A robot's hinge pin enters a fork from one side, and this part must come in from the other to carry the pin's tip and clamp its two taper bearings. Measured inward from the fork's outer face on this side, the cheek is bored 50 mm for 37 mm, a 50 mm lip seal runs from 43 to 51 mm, a 1 mm shim of 36 x 45 mm lies from 51 to 52 mm against the bearing, and the pin's 36 mm tip ends at 6 mm; the face has six M8 threads on a 70 mm circle. Half of a 41 kN load passes through it, in dust, and 600 are needed a year.

The bores on both sides leave a ring of 36 by 50 mm, so the wall is 7 mm. It is 51 mm long under its flange, so that its end presses the shim and sets the bearings' preload when the screws are drawn up.

The lip seal runs on the outside close to that end, so the edge has a 2 mm long cone to lead the lip on. The bore is blind and stops 3 mm below the fork's face. That leaves 3 mm beyond the pin's tip, so the two never touch end to end, and the closed flange keeps dust out.

20.5 kN over 50 x 37 mm of cheek is 11 MPa, which is light. I use heat-treated 42CrMo4 bar for its strength. It has only about 30 HRC, and a lip that runs in dust wants 55, so the last 10 mm of the outside must be induction hardened to 55 HRC before the finishing cut. Outside and bore are turned in one chucking, because any offset between them would tilt the pin.

CAD program (FreeCAD, mm):

```python
"""Fork sleeve. The fork's outer face is z = 0, and inward is -Z."""

import FreeCAD as App
import Part
from FreeCAD import Vector
from math import cos, radians, sin

PLAY = 0.04
EYE_SHOULDER = 3
PIN_D, PIN_FLANGE, FORK_HALF = 50, (88, 10), 74
CAP_T = 10
SHIM = 1  # nominal: picked at assembly to preload each pair of taper bearings
SMALL_TAPER_WIDE = 19  # 32008
CLEARANCE = {8: 9}
HEADS = {8: (13, 6)}  # ISO 4762: head, key


def polar(r, angle):
    return r * cos(radians(angle)), r * sin(radians(angle))


def ring(pcd, count, start=0):
    return [polar(pcd / 2, start + 360 * k / count) for k in range(count)]


def turned(profile):
    points = [Vector(r, 0, z) for r, z in profile]
    face = Part.Face(Part.makePolygon(points + points[:1]))
    return face.revolve(Vector(0, 0, 0), Vector(0, 0, 1), 360)


PIN_SPOTS = ring(70, 6)

BEARING_PAIR = 2 * (SMALL_TAPER_WIDE + EYE_SHOULDER)
FORK_SHOULDER = FORK_HALF - BEARING_PAIR / 2
FORK_TIP, SLEEVE_L, SLEEVE_DEEP = 36, FORK_SHOULDER - SHIM, 48

bore_r, sleeve_r, flange_r = FORK_TIP / 2, (PIN_D - PLAY) / 2, PIN_FLANGE[0] / 2
size = 0.6
section = [
    (0, SLEEVE_DEEP - SLEEVE_L),
    (bore_r, SLEEVE_DEEP - SLEEVE_L),
    (bore_r, -SLEEVE_L + size),
    (bore_r + size, -SLEEVE_L),
    # A cone leads the lip seal onto a pin's shoulder.
    (sleeve_r - 1, -SLEEVE_L),
    (sleeve_r, -SLEEVE_L + 2),
    (sleeve_r, 0),
    (flange_r - size, 0),
    (flange_r, size),
    (flange_r, PIN_FLANGE[1] - 1.5),
    (flange_r - 1.5, PIN_FLANGE[1]),
    (0, PIN_FLANGE[1]),
]

screw, sink = 8, 5
holes = []
for x, y in PIN_SPOTS:
    holes.append(Part.makeCylinder(CLEARANCE[screw] / 2, CAP_T, Vector(x, y, 0)))
    holes.append(Part.makeCylinder((HEADS[screw][0] + 1) / 2, sink, Vector(x, y, CAP_T - sink)))

result = turned(section).cut(holes)
Part.show(result)
```
